Datum: middle of a drone's deck, on its top face; y aft, z up.
- Covers the rear of the battery bay, sheds rain and lets radio signals through.
- It is fixed for good to a battery lid that ends at y = 136. The lid's roof is at z = 84.5; its flanks stand at x = ±163.2 on the deck and lean in by 10°, and their ends slope forward to y = 118 at the foot.
- Studs under the lid hold the cover, with 3 mm shoulder screws at (±65, 127).
- Battery leads loop aft to y = 232, up to 53 mm high. A modem, 42 x 42 x 16 mm, sits at (-70, 142).
- Rotor tips sweep circles of 355 mm radius about (±442, 442), some 36 mm above the deck near the cover.
- Lifted off by hand at each battery change.
- Sun and rain. 100 a year.

A light shell that radio passes through, in sunlight, at 100 a year: vacuum-formed ASA with a 1.5 mm wall. One simple form is enough, where injection would need a costly tool.

The shell runs from y = 104, which gives 32 mm of overlap for the bond to the lid's roof and 14 mm at the foot of its flanks, to y = 248, past the battery leads. It is 330 mm wide at the deck.

From y = 136 the sides taper in by 21°. Without that the rear corners would stand about 344 mm from the rotors' axes, inside the blades' circle; with it they clear the tips by some 20 mm.

Tapered sides and end have 3° of draft, so the shell comes off its form. Edges are rounded, since sheet thins at sharp ones. The middle of the roof is a channel between higher flanks, at z = 86 as far as y = 155; from there it falls aft by 16.5°, to about z = 59 at the end. The rim is trimmed 2 mm above the deck.

Left open at y = 104, the higher flanks would let rain in during forward flight, through two mouths over the lid's roof, 13.5 mm high and some 40 mm wide, that face forward into the bay. So each flank has a closed front, formed with the shell, that slopes from z = 99.5 at y = 128 down to z = 86 at y = 114; the 10 mm lip ahead of it is bonded to the lid. A bead of thickened ASA cement along the shell's front edge fills the gap, up to 1 mm, that stays round the lid's bends.

The part in CadQuery (millimetres):

```python
"""Tail cowl."""

import math
import cadquery as cq

SIDES = (-1, 1)
M3_CLEAR = 3.4
SKIN, RIM_Z, CANOPY_W, LEAN, CREASE_R = 1.5, 2, 330, 10, 3.5
ROOF_Z, HORN_Z, COWL_EDGE, COWL_SCREW = 86, 99.5, 104, (65, 127)
TAIL_KNEE, TAIL_SLOPE, TAIL_TAPER, TAIL_END, TAIL_R, TAIL_CHANNEL = 155, 16.5, (136, 21), 248, 5, 99
FLANK, DRAFT = 42, 3  # of the channels, from upright; of the tapered sides
FRONT_FOOT, FRONT_LEAN, FRONT_R = 114, 46, 8  # the raised flanks' closed fronts: where they meet the roof, lean from upright, corner beside the channel


def polar(r, angle):
    return r * math.cos(math.radians(angle)), r * math.sin(math.radians(angle))


def tan(angle):
    return math.tan(math.radians(angle))


def facet(point, heading, lean):
    """A plane through the point that faces the heading and leans in from upright."""
    level, rise = polar(1, lean)
    return cq.Plane(origin=point, normal=(*polar(level, heading), rise))


def trim(part, plane, offset):
    """Cut away all that lies in front of the plane, once it is offset along its normal."""
    return part.cut(cq.Workplane(plane).workplane(offset=offset).rect(2000, 2000).extrude(1000))


def smooth(edge, part):
    a, b = [face.normalAt(edge.positionAt(0.5)) for face in part.Faces() if any(edge.isSame(e) for e in face.Edges())][:2]
    return a.getAngle(b) < math.radians(1)


def sides(taper, end, end_draft):
    """The two flanks, the two tapers that follow them and the end face."""
    start, angle = taper
    planes = [facet((0, end, 0), 90, end_draft)]
    for s in SIDES:
        planes += [facet((s * CANOPY_W / 2, 0, 0), 90 - 90 * s, LEAN), facet((s * CANOPY_W / 2, start, 0), 90 - (90 - angle) * s, DRAFT)]
    return planes


def tail_body(inset):
    """The cowl's outside (inset 0) or the room in it, open toward the middle of the deck, drawn toward +y."""
    body = cq.Workplane(origin=(0, COWL_EDGE - 10, -50)).box(
        2 * CANOPY_W, CANOPY_W, HORN_Z - inset + 50, centered=(True, False, False)
    )
    for plane in sides(TAIL_TAPER, TAIL_END, DRAFT):
        body = trim(body, plane, -inset)
    body = (
        body.edges()
        .filter(lambda e: e.Center().y > 220 and e.BoundingBox().zlen > 50)
        .fillet(TAIL_R - inset)
    )

    start, top = COWL_EDGE - 20, HORN_Z + 10
    groove = cq.Workplane(origin=(0, start, 0)).box(2 * CANOPY_W, CANOPY_W, top, centered=(True, False, False))
    for s in SIDES:
        groove = trim(groove, facet((s * TAIL_CHANNEL, 0, ROOF_Z), 90 - 90 * s, -FLANK), inset)

    # ahead of the closed fronts
    foot = FRONT_FOOT + inset / polar(1, FRONT_LEAN)[0]
    ahead = (
        cq.Workplane("YZ")
        .polyline([
            (start, ROOF_Z - (foot - start) / tan(FRONT_LEAN)),
            (foot + (top - ROOF_Z) * tan(FRONT_LEAN), top),
            (start, top),
        ])
        .close()
        .extrude(CANOPY_W / 2, both=True)
    )
    groove = (
        groove.union(ahead)
        .edges()
        .filter(lambda e: COWL_EDGE < e.Center().y < TAIL_KNEE and abs(e.Center().x) < TAIL_CHANNEL + 2)
        .fillet(FRONT_R - inset)  # round, so that the gutter's fillet runs on along the fronts' feet
    )

    knee = TAIL_KNEE - inset * tan(TAIL_SLOPE / 2)
    floor = (
        cq.Workplane("YZ")
        .polyline([
            (0, ROOF_Z - inset),
            (0, -10),
            (knee + (ROOF_Z + 10 - inset) / tan(TAIL_SLOPE), -10),
            (knee, ROOF_Z - inset),
        ])
        .close()
        .extrude(CANOPY_W, both=True)
    )

    cowl = body.cut(groove.cut(floor))
    # the gutter
    cowl = (
        cowl.edges()
        .filter(lambda e: abs(e.Center().x) < TAIL_CHANNEL + 2 and e.BoundingBox().ylen > 20)
        .fillet(CREASE_R + inset)
    )
    # the creases
    part = cowl.val()
    return (
        cowl.edges()
        .filter(lambda e: e.Center().y > COWL_EDGE - 9 and e.Center().z > -49 and not smooth(e, part))
        .fillet(CREASE_R - inset)
    )


cowl = tail_body(0).cut(tail_body(SKIN))
cowl = cowl.intersect(
    cq.Workplane(origin=(0, COWL_EDGE, RIM_Z)).box(2 * CANOPY_W, CANOPY_W, HORN_Z, centered=(True, False, False))
)
screws = (
    cq.Workplane(origin=(0, 0, ROOF_Z))
    .pushPoints([(s * COWL_SCREW[0], COWL_SCREW[1]) for s in SIDES])
    .circle(M3_CLEAR / 2)
    .extrude(-5)
)

result = cowl.cut(screws)
```
